- Holds six contact pins in the face of a 400 V, 125 A plug. Datum: its front face; depths run towards the cable, angles from the earth pin.
- Pins: one of 12 mm (earth) and four of 10 mm (live) on a 42.5 mm circle at 72°; a 6 mm pilot in the centre.
- Shoulders of all pins rest at depth 3 mm. Behind them the five have 18 mm shanks with an outward flat 7.5 mm from the axis; the pilot has a 10 mm collar, 13.7 mm long, with a flat at 4.2 mm facing away from the earth.
- A cover closes it at depth 17 mm, with 4.2 mm tapping screws on radius 32 mm at ±36° and 180°.
- Housing bore: 76.8 mm, with two bosses of 4 × 6 mm on radius 38 mm at ±108°.
- The socket has room round each live pin for insulation 19 mm across, 6.5 mm high.
- Unplugging pulls each pin forwards with 80 N.
- 20,000 needed yearly.

Live metal at working temperature calls for a stiff, flame-retardant insulator, so this is moulded in PA6-GF30 V0.

A disc 3 mm thick and 76.5 mm across carries the pins. Two slots fit the housing's bosses; because they are not opposite each other, the disc goes in one way only. Sleeves with walls of 1.5 to 2 mm rise to depth 17 mm round the shanks. A flat in each keeps the terminal screws facing outwards.

Collars 19 mm across and 6.5 mm high use the room in the socket and lengthen the creepage path round the live pins. Solid, they would be thick lumps that sink, so they are cored from behind to a 2.8 mm wall. The live pins' shoulders then rest on a ring of about 76 mm², which 80 N loads to 1 MPa.

The sleeves and pockets all draw along one axis, so the mould needs no slides.

CAD program (OpenSCAD, mm):

```openscad
// Contact carrier.

$fn = 96;

PLAY = 0.3;  // between mouldings
PIN_CIRCLE_R = 21.25;
PHASE_D = 10;
EARTH_D = 12;
PILOT_D = 6;
KEY_ANGLE = 90;
POLES = [for (k = [0:4]) KEY_ANGLE + 72 * k];  // earth first
LIVE_POLES = [for (k = [1:4]) POLES[k]];
SPIGOT_R = 42;
SPIGOT_BORE_R = 38.4;
FIXINGS = [198, 342];
// their bosses let the insert in one way only, with the earth at 6 h
INDEX_R = 38;
INDEX_H = 4;
INDEX_W = 6;
SHANK_D = 18;
SHANK_FLAT = 7.5;
PILOT_COLLAR_D = 10;
PILOT_FLAT = 4.2;
PLATE = 3;
SLEEVE = 2;
CARRIER_L = 17;
// they enter the counterbores of the socket's insert
COLLAR_R = 9.5;
COLLAR_H = 6.5;
COVER_SCREW_R = 32;
COVER_SCREWS = [54, 126, 270];
GATE_FLAT = 0.3;
POCKET_R = SHANK_D / 2 + 0.2;
ROOT_R = 0.5;
POCKET_TAPER = 0.8;
eps = 0.01;

// Places on a circle, each with its +x outward
module spots(radius, angles) {
    for (angle = angles) rotate(angle) translate([radius, 0, 0]) children();
}

// Round drawn down from z = 0, narrowing with the draft
module drafted(r, length, taper) {
    translate([0, 0, -length])
        cylinder(h = length + eps, r1 = r - length * tan(taper), r2 = r + eps * tan(taper));
}

// Sleeve or screw boss on the plate, with a fillet at its root
module boss(r, taper = 1) {
    h = CARRIER_L - PLATE;
    c = r - ROOT_R * tan(taper) + ROOT_R / cos(taper);
    steps = 8;
    translate([0, 0, PLATE])
        rotate_extrude()
            polygon(concat(
                [[0, -eps], [c, -eps]],
                [for (i = [0:steps])
                    let (a = 270 - i * (90 - taper) / steps)
                    [c + ROOT_R * cos(a), ROOT_R + ROOT_R * sin(a)]],
                [[r - h * tan(taper), h], [0, h]]
            ));
}

// Pocket with a drafted flat on its +x side
module pocket(r, flat) {
    difference() {
        drafted(r, CARRIER_L - PLATE, POCKET_TAPER);
        translate([flat, 0, 0])
            rotate([0, POCKET_TAPER, 0])
                translate([0, -r, -CARRIER_L])
                    cube([r, 2 * r, 2 * CARRIER_L]);
    }
}

module through_hole(d) {
    translate([0, 0, -COLLAR_H - 1])
        cylinder(h = COLLAR_H + PLATE + 2, d = d);
}

module plate() {
    linear_extrude(PLATE)
        difference() {
            circle(SPIGOT_BORE_R - 0.15, $fn = 240);
            spots(INDEX_R, FIXINGS)
                offset(r = 1)
                    square([INDEX_H + PLAY - 2, INDEX_W + PLAY - 2], center = true);
            // flat for the gate
            translate([SPIGOT_BORE_R - 0.15, 0])
                square([2 * GATE_FLAT, SPIGOT_R], center = true);
        }
}

difference() {
    union() {
        plate();
        // Collars lengthen the creepage path round the live pins
        spots(PIN_CIRCLE_R, LIVE_POLES) drafted(COLLAR_R, COLLAR_H, 2);
        // Sleeves and screw bosses
        boss(PILOT_COLLAR_D / 2 + 0.3 + SLEEVE);
        spots(PIN_CIRCLE_R, POLES) boss(POCKET_R + SLEEVE);
        spots(COVER_SCREW_R, COVER_SCREWS) boss(4.5);
    }
    // Screw holes, and pockets with a flat that keeps the terminal screws facing outward
    translate([0, 0, CARRIER_L]) {
        rotate(KEY_ANGLE + 180) pocket(PILOT_COLLAR_D / 2 + 0.45, PILOT_FLAT + 0.4);
        spots(PIN_CIRCLE_R, POLES) pocket(POCKET_R + 0.25, SHANK_FLAT + 0.4);
        spots(COVER_SCREW_R, COVER_SCREWS) drafted(1.8, CARRIER_L - PLATE, POCKET_TAPER);
    }
    // The collars are cored from behind
    translate([0, 0, PLATE])
        spots(PIN_CIRCLE_R, LIVE_POLES) drafted(COLLAR_R - 2.7, COLLAR_H, 2);
    through_hole(PILOT_D + PLAY);
    spots(PIN_CIRCLE_R, [POLES[0]]) through_hole(EARTH_D + PLAY);
    spots(PIN_CIRCLE_R, LIVE_POLES) through_hole(PHASE_D + PLAY);
}
```
